In a welding robot's wrist, an intermediate shaft passes the twist drive from a spur gear to a bevel pinion. Heights run along its axis from the inner face of the spur mesh.

- Driving gear: module 1, 24 teeth, 5 mm wide, centre distance 36 mm; ratio 2:1, play in the mesh 0.03 mm
- Bearing 626 (6 × 19 × 6) from −6.5 to −0.5
- Bearing 686 (6 × 13 × 5) from 5.5 to 10.5
- Bought bevel pinion: bore 6, from −15.7 to −6.5, held by a 2 mm spring pin at −8.9
- Peak torque 3 N m, about 840 rpm
- Runs in grease, reverses constantly
- 1,500 a year

A 2:1 ratio on 36 mm centres gives 48 teeth of module 1. Gear and shaft are turned from one piece of 42CrMo4, so no key or press fit can work loose under reversing load.

The tooth force is 3 N m / 0.024 m = 125 N. Over a 5 mm face that bends the teeth with only about 70 MPa; the teeth are induction hardened for wear, then ground. They are thinned by 0.015 mm, half of the mesh's play.

Both journals are 6 mm and ground. Shoulders 8 mm across and 0.5 mm long stand on each side of the gear. They touch only the bearings' inner rings and keep the 50 mm gear off the outer ones.

The long journal takes bearing and bevel pinion in a row. A reamed 2 mm cross hole takes the pin, which carries 3 N m / 6 mm = 500 N at each side of the shaft.

The part in CadQuery (millimetres):

```python
"""Lay shaft."""

import math
import cadquery as cq


def polar(r, angle):
    return r * math.cos(angle), r * math.sin(angle)


def half_tooth(module, teeth, r, thinning):
    """Half the angle that a 20 degree involute tooth fills at radius r."""
    base = module * teeth / 2 * math.cos(math.radians(20))
    roll = math.acos(min(1, base / r))
    return (math.pi / 2 - thinning / module) / teeth + math.tan(math.radians(20)) - math.radians(20) - math.tan(roll) + roll


GROUND = 0.015  # thinning: this gear's half of the play of its mesh
MODULE, TEETH, WIDTH = 1, 48, 5
BEVEL_PINS = [(2, 18.6), (3, 15)]  # spring pins of this shaft's bevel pinion and of the wheel that it drives: size, and distance from the bevels' common apex, which lies at z = -27.5; the peak takes 0.36 and 0.24 of their shear strength
SPUR_Y = 27.5
EDGE = 0.3


def toothed(module, teeth, width, thinning):
    """The toothed prism, a little over the tip diameter; a tooth stands on +x."""
    root, tip = module * (teeth / 2 - 1.25), module * (teeth / 2 + 1.1)
    low, middle, high = [(r, half_tooth(module, teeth, r, thinning)) for r in (root, (root + tip) / 2, tip)]
    profile = cq.Workplane("XY")
    for k in range(teeth):
        a = math.tau * k / teeth
        start = polar(low[0], a - low[1])
        profile = profile.lineTo(*start) if k else profile.moveTo(*start)
        profile = (
            profile
            .threePointArc(polar(middle[0], a - middle[1]), polar(high[0], a - high[1]))
            .lineTo(*polar(high[0], a + high[1]))
            .threePointArc(polar(middle[0], a + middle[1]), polar(low[0], a + low[1]))
        )
    return profile.close().extrude(width)


gear = (
    cq.Workplane("XY")
    .circle(MODULE * (TEETH + 2) / 2)
    .extrude(WIDTH)
    .faces("<Z or >Z")
    .edges()
    .chamfer(EDGE)
    .intersect(toothed(MODULE, TEETH, WIDTH, GROUND))
)

collar = (
    cq.Workplane("XY", origin=(0, 0, -0.5))
    .circle(8 / 2)
    .extrude(0.5 + WIDTH + 0.5)
    .faces("<Z or >Z")
    .edges()
    .chamfer(EDGE)
)

shaft = (
    cq.Workplane("XY", origin=(0, 0, -16))
    .circle(6 / 2)
    .extrude(15.5 + 0.5 + WIDTH + 0.5 + 5)
    .faces("<Z or >Z")
    .edges()
    .chamfer(EDGE)
)

pin_hole = (
    cq.Workplane("YZ", origin=(0, 0, BEVEL_PINS[0][1] - SPUR_Y))
    .circle(BEVEL_PINS[0][0] / 2)
    .extrude(5, both=True)
)

result = shaft.union(collar).union(gear).cut(pin_hole)
```
